- Fills the gap between a guide block and the moving table of a linear slide, so that the table clears the end supports it passes over.
- The gap is 4.5 mm nominal. It must be adjustable from lot to lot, because block heights vary and the table also carries, on its underside, a drive nut that has to stay level with its screw.
- Block: 34 mm across and 39.4 mm along, with four M4 threads on a 26 mm square in its top. A 1.5 mm chamfer along each side leaves the top flat over 31 mm of the width.
- Four M4 screws come down through the table and this part into the block, and clamp all three.
- Each block carries about 130 N down and a tipping moment of 6 N m.
- Two per slide, 4,000 a year.

Loose washers on each screw would fill the gap, but they would support the table on four small rings and are easily lost in a repair. One plate per block carries the load over nearly the whole block top. It is 38 x 34 mm, so it stays 0.7 mm inside the block at each end.

The outline, with R1 corners, is laser-cut from 5 mm 6061-T6 sheet. Sheet thickness isn't accurate enough to set the table's height, so the plate is then faced to 4.5 mm. The same cut absorbs the variation in block height: each lot is faced to suit the blocks it goes with.

Four 4.5 mm holes on the 26 mm square clear the M4 screws and leave the table some float while it is being centred. Tumbling takes off the burrs, which would otherwise hold the faces apart. Black anodising follows.

The part in CadQuery (millimetres):

```python
"""Spacer."""

import cadquery as cq

CLEAR = {2.5: 2.9, 3: 3.4, 4: 4.5, 5: 5.5}
BLOCK_W = 34
BLOCK_HOLES = 26
SPACER_L, SPACER_T, SPACER_R = 38, 4.5, 1  # faced to suit each lot of blocks, so that the nut lies level with the supports

result = (
    cq.Workplane("XY")
    .box(SPACER_L, BLOCK_W, SPACER_T, centered=(True, True, False))
    .edges("|Z")
    .fillet(SPACER_R)
    .faces(">Z")
    .workplane(origin=(0, 0, SPACER_T))
    .rarray(BLOCK_HOLES, BLOCK_HOLES, 2, 2)
    .hole(CLEAR[4])
)
```
